A belt pulley has to sit at an exact distance from the face of a NEMA 23 motor, and this part sets that distance. It goes on the 8 mm shaft, between the inner ring of the motor's front bearing, 12.5 mm across and 0.5 mm below the mounting face, and the pulley's 18 mm hub, which must end 3 mm in front of that face. The motor's opening round the shaft is 13.5 mm. The part turns with the shaft at up to 1250 rpm, indoors, and carries no belt load, only the push of the fitter's hand; 200 are needed a year.

Only the length has to be exact: 0.5 + 3 = 3.5 mm. A plain ring does the job, drilled and parted from bright 6061-T6 bar. Parting leaves a rough end, so that end is faced to length in a second set-up.

The outside is 12 mm. That keeps it on the bearing's inner ring, which turns with it, and 0.75 mm clear of the motor's opening all round. The bore is 8.1 mm, so it slides onto the shaft by hand. All four edges have a 0.3 mm chamfer.

The model, in CadQuery:

```python
"""Pulley spacer; z = 0 is the end on the bearing's inner ring, 0.5 mm below the motor's mounting face."""

import cadquery as cq

RAIL_W = 20
FACE_Y = RAIL_W / 2
LEAD_IN = 0.3
BORE_D = 8
FRONT_FLOOR = 0.5
END_PLATE_T = 3
BACK_Y = FACE_Y + END_PLATE_T
BELT_W = 5
TRACK_W = BELT_W + 1
RIM_T = 1
HUB_L = 6
HUB_END_Z = -TRACK_W / 2 - RIM_T - HUB_L
PULLEY_SPACER_BORE, PULLEY_SPACER_D = BORE_D + 0.1, 12
PULLEY_SPACER_H = BACK_Y + FRONT_FLOOR + HUB_END_Z  # from the inner ring of the motor's bearing to the hub: it sets the pulley's distance from the motor's face
bore = PULLEY_SPACER_BORE
outside = PULLEY_SPACER_D
height = PULLEY_SPACER_H

sleeve = (
    cq.Workplane("XY")
    .circle(outside / 2)
    .circle(bore / 2)
    .extrude(height)
    .edges("%CIRCLE")
    .chamfer(LEAD_IN)
)

result = sleeve
```
